This piece carries all four front wishbones of a 14 kg radio-controlled buggy; 600 are needed a year. Measure from the middle of its foot, which stands on a 30 mm wide chassis tongue with two M5 screws from below, 13 mm ahead and 11 mm behind. The wishbones turn on 5.9 mm pins, in 6 mm holes, that run fore and aft, 23 mm out and 8 mm up, and 32 mm out and 69 mm up. Their forks are 44 mm apart inside. Two braces stand on top at 76 mm, each on an M4 screw 24.5 mm out and 14 mm ahead. A nose cover takes an M4 screw 14 mm behind, at 88 mm. An anti-roll bar is clamped across the front face by M4 screws 11 mm out and 36 mm up. A crooked landing pulls one lower pin outward with 1.5 kN and pushes the upper one inward with 0.64 kN, in sand and water.

All four pins run the same way, so I draw one profile and carry it 43.6 mm along them, which leaves 0.2 mm at each fork. It is milled from a 6061-T6 block along the pins, then from above for the step in front of the nose post, and anodised against the wet. The pin holes are reamed through the whole length: 1.5 kN on 6 x 43.6 mm is only 6 MPa.

Between the pins the sides draw in to 36 mm. Windows and a rear pocket take out the middle and leave side walls at least 5 mm thick. Treated as an open frame 50 mm high, the walls see 640 x 50 / 4 = 8 N m each, about 44 MPa. A 12 mm thick web stays at the front, because the anti-roll clamps' threads go 8 mm deep there. The foot's M5 threads are 14 mm deep and end below the window above them.

The model, in CadQuery:

```python
"""Front bulkhead. x runs rearward along the pins and z up; the middle of the foot lies at z = -5."""

import math
import cadquery as cq

X = (1, 0, 0)
UP = (0, 0, 1)
DOWN = (0, 0, -1)
PITCH = {3: 0.5, 4: 0.7, 5: 0.8, 6: 1.0, 12: 1.75}


def polar(r, degrees, centre=(0, 0)):
    return centre[0] + r * math.cos(math.radians(degrees)), centre[1] + r * math.sin(math.radians(degrees))


def heading(a, b):
    return math.degrees(math.atan2(b[1] - a[1], b[0] - a[0]))


def lobes(plane, *circles):
    """A closed wire drawn taut round circles (a, b, radius), anticlockwise; a negative radius is a hollow."""
    normals = [heading(p, q) - math.degrees(math.acos((p[2] - q[2]) / math.dist(p[:2], q[:2]))) for p, q in zip(circles, circles[1:] + circles[:1])]
    wire = cq.Workplane(plane)
    for k, (a, b, r) in enumerate(circles):
        before, after = normals[k - 1], normals[k]
        sweep_angle = (after - before) % 360 - (360 if r < 0 else 0)
        start, middle, end = (polar(r, before + sweep_angle * f, (a, b)) for f in (0, 0.5, 1))
        wire = wire.lineTo(*start) if k else wire.moveTo(*start)
        wire = wire.threePointArc(middle, end)
    return wire.close()


def both(half):
    """Corners of one half, followed by their mirror image in the first coordinate."""
    return [*half, *((-c[0], *c[1:]) for c in reversed(half))]


def drilled(body, points, way, d, depth):
    """Holes from these points, running that way."""
    for p in points:
        body = body.cut(cq.Workplane(cq.Plane(origin=p, normal=way)).circle(d / 2).extrude(depth))
    return body


def tapped(body, points, way, d, depth):
    """Blind threads, with the core hole two pitches deeper."""
    body = drilled(body, points, way, d, depth)
    return drilled(body, points, way, d - PITCH[d], depth + 2 * PITCH[d])


TONGUE_TOP = -5
BULKHEAD_SCREWS = [(-13, 0), (11, 0)]
BRACE_Y = 24.5
PIN_D = 6
FORK_HALF = 22
FORK_PLAY = 0.2
LUG_HALF = FORK_HALF - FORK_PLAY
FRONT_LOWER_PIN = (23, 3)
FRONT_UPPER_PIN = (32, 64)
BULKHEAD_TOP, NOSE_TOP, NOSE_WALL, NOSE_SCREW_U = 71, 84, 1.2, 14
FRONT_BAR_W = 24
CLAMP_DROP = 7
FRONT_CLAMP_Y = 11
BRACE_FOOT_U = -14

right = [(*FRONT_LOWER_PIN, 8), (26, 19, -8), (26, 47, -8), (*FRONT_UPPER_PIN, 7)]
bulkhead = lobes("YZ", *both(right)).extrude(LUG_HALF, both=True)

nose_start = NOSE_SCREW_U - 8
nose = (
    cq.Workplane("YZ")
    .workplane(offset=nose_start)
    .moveTo(0, BULKHEAD_TOP - 1)
    .lineTo(14, BULKHEAD_TOP - 1)
    .lineTo(14, BULKHEAD_TOP)
    .lineTo(7 + 5, BULKHEAD_TOP)
    .tangentArcPoint((-5, 5))
    .lineTo(7, NOSE_TOP - NOSE_WALL - 2)
    .tangentArcPoint((-2, 2))
    .lineTo(0, NOSE_TOP - NOSE_WALL)
    .mirrorY()
    .extrude(LUG_HALF - nose_start)
)
bulkhead = bulkhead.union(nose)

upper_window = (
    cq.Workplane("YZ")
    .polyline(both([(12, 38), (12, 52), (18, 64)]))
    .close()
    .extrude(LUG_HALF, both=True)
    .edges("|X")
    .fillet(5)
)
lower_window = (
    cq.Workplane("YZ")
    .center(0, 20)
    .rect(26, 13)
    .extrude(LUG_HALF, both=True)
    .edges("|X")
    .fillet(5)
)
pocket = (
    cq.Workplane("YZ")
    .workplane(offset=12 - LUG_HALF)
    .center(0, 32)
    .rect(24, 32)
    .extrude(2 * LUG_HALF - 12)
    .edges("|X")
    .fillet(5)
)
bulkhead = bulkhead.cut(upper_window).cut(lower_window).cut(pocket)

bulkhead = drilled(bulkhead, [(-LUG_HALF, s * 11, 4) for s in (-1, 1)], X, 10, 2 * LUG_HALF)
for s in (-1, 1):
    bulkhead = drilled(bulkhead, [(-LUG_HALF, s * y, w) for y, w in (FRONT_LOWER_PIN, FRONT_UPPER_PIN)], X, PIN_D, 2 * LUG_HALF)
    bulkhead = tapped(bulkhead, [(BRACE_FOOT_U, s * BRACE_Y, BULKHEAD_TOP)], DOWN, 4, 8)
    bulkhead = tapped(bulkhead, [(-LUG_HALF, s * FRONT_CLAMP_Y, FRONT_BAR_W + CLAMP_DROP)], X, 4, 8)
bulkhead = tapped(bulkhead, [(u, y, TONGUE_TOP) for u, y in BULKHEAD_SCREWS], UP, 5, 14)
bulkhead = tapped(bulkhead, [(NOSE_SCREW_U, 0, NOSE_TOP - NOSE_WALL)], DOWN, 4, 9)

result = bulkhead
```
